Under the deck of a small pump hangs a NEMA 23 stepper, shaft up, and this part must hold it so that its pinion can be set in mesh with a wheel at assembly. With the motor's axis and the deck's underside as datum, M3 screws come through the deck at (±18, ±47), and the motor's face lies 26 below, with a 38.1 mm pilot and M4 screws on a 47.14 mm square. The case's front and rear panels have flanges against the deck's underside too, which begin at y = 53 in front and y = -55 behind. The wheel is 70 across, its axis is 42.7 away along x, and it turns between 6.5 and 14.5 below the deck on a 14 mm hub that reaches down 26.5; the motor weighs 0.6 kg, and its 0.55 N m puts up to 65 N on the teeth if the pump jams; 2,000 a year.

The motor has to sit 26 mm below the deck with a wheel running in between, so the bracket is a hat section: a plate for the motor, two legs and two flanges. It is 2 mm DC01 steel, laser cut, folded and zinc plated.

The legs are 74 mm apart inside, which clears the 70 mm wheel, and both other sides are open, so the wheel reaches in to the pinion. Along x the bracket is 58 mm wide. Its edge is then 13.7 mm from the wheel's axis, 6.7 mm clear of the hub.

The motor's pilot sits in a 38.3 mm hole, which centres it. The M3 holes in the flanges are 4.2 mm, so the screws let the whole bracket shift 0.6 mm either way. That takes up the spread of four bends, and lets the fitter set the backlash before tightening the nuts.

That shift needs room toward the front, so the bracket's flanges end 51.5 mm from the motor's axis. At 53 mm they would end right where the front panel's flange begins, and a bracket that sat any further forward would keep the deck from seating. The 1.5 mm between them leaves a gap of 0.9 mm at full shift, and there is 2.4 mm of sheet outside the holes.

The part in CadQuery (millimetres):

```python
"""Motor bracket. z = 0 is the motor's face; the deck's underside is at z = 26."""

import cadquery as cq

SIDES = (-1, 1)
CLEAR = {3: 3.4, 4: 4.5, 5: 5.5}  # clearance holes, by thread


def corners(dx, dy):
    return [(i * dx, j * dy) for j in SIDES for i in SIDES]


MOTOR_PITCH = 47.14
MOTOR_PILOT = 38.1
BRACKET_T, BRACKET_H, BRACKET_W, BRACKET_LEG, BRACKET_END = 2, 26, 58, 38, 51.5  # ends short of the front panel's flange at y = 53
BRACKET_SCREWS, BRACKET_FLOAT = corners(18, 47), 4.2  # wide holes take up the folds and let the mesh be set

MOTOR_SCREWS = corners(MOTOR_PITCH / 2, MOTOR_PITCH / 2)

inner, outer = BRACKET_LEG - BRACKET_T / 2, BRACKET_LEG + BRACKET_T / 2
under = BRACKET_H - BRACKET_T  # underside of the flanges


def bends(*places):
    """Picks the edges along x that run through the (y, z) places, on both sides."""
    def picked(edge):
        c = edge.Center()
        return any(abs(abs(c.y) - y) < 0.01 and abs(c.z - z) < 0.01 for y, z in places)

    return picked


bracket = (
    cq.Workplane("YZ")
    .polyline([
        (-BRACKET_END, BRACKET_H),
        (-inner, BRACKET_H),
        (-inner, BRACKET_T),
        (inner, BRACKET_T),
        (inner, BRACKET_H),
        (BRACKET_END, BRACKET_H),
        (BRACKET_END, under),
        (outer, under),
        (outer, 0),
        (-outer, 0),
        (-outer, under),
        (-BRACKET_END, under),
    ])
    .close()
    .extrude(BRACKET_W / 2, both=True)
)

# the bends have an inner radius of the sheet's thickness
bracket = bracket.edges("|X").filter(bends((inner, BRACKET_H), (outer, 0))).fillet(2 * BRACKET_T)
bracket = bracket.edges("|X").filter(bends((inner, BRACKET_T), (outer, under))).fillet(BRACKET_T)

bracket = (
    bracket.copyWorkplane(cq.Workplane("XY", origin=(0, 0, BRACKET_H)))
    .pushPoints([(0, 0)])
    .hole(MOTOR_PILOT + 0.2)
    .pushPoints(MOTOR_SCREWS)
    .hole(CLEAR[4])
    .pushPoints(BRACKET_SCREWS)
    .hole(BRACKET_FLOAT)
)

result = bracket
```
